- Fills the gap between a toy car's body and its wheel hubs, so that the axles can't slide about.
- The same piece serves two places: one in each 3.3 mm gap at the front, and two stacked in a 6.2 mm gap at the rear left.
- About 0.4 mm should stay free in each gap.
- It sits loose on a turning 2.5 mm steel axle, between an ABS wall with a 2.75 mm hole and a polypropylene hub 6.5 mm across.
- Runs dry; side forces are a newton or so.
- 80,000 a year, four to a car.

Both gaps have to come out right with one length. At 2.9 mm, a single spacer leaves 0.4 mm at the front, and two leave 6.2 − 5.8 = 0.4 mm at the rear.

Acetal slides dry against steel, ABS and polypropylene, and moulds cheaply at this size. The 2.75 mm bore is loose on the axle, so the spacer may turn or stand still. An outside diameter of 6 mm gives a face 1.6 mm wide around the body's hole, enough that it can't enter it, and stays within the hub's 6.5 mm. The outside tapers by 1° to leave the mould, which parts at the wide end.

The part in build123d (millimetres):

```python
"""Spacer."""

import math
from build123d import *

UP = (Align.CENTER, Align.CENTER, Align.MIN)
DRAFT = 1
AXLE_D = 2.5
AXLE_HOLE = AXLE_D + 0.25  # plain bearing
SPACER_D, SPACER_L = 6, 2.9  # with the wheels pressed home, each axle has 0.8 of end play


def lean(height, angle=DRAFT):
    """How far a drafted wall moves over a height."""
    return height * math.tan(math.radians(angle))


with BuildPart() as spacer:
    Cone(SPACER_D / 2, SPACER_D / 2 - lean(SPACER_L), SPACER_L, align=UP)
    Hole(AXLE_HOLE / 2)

result = spacer.part
```
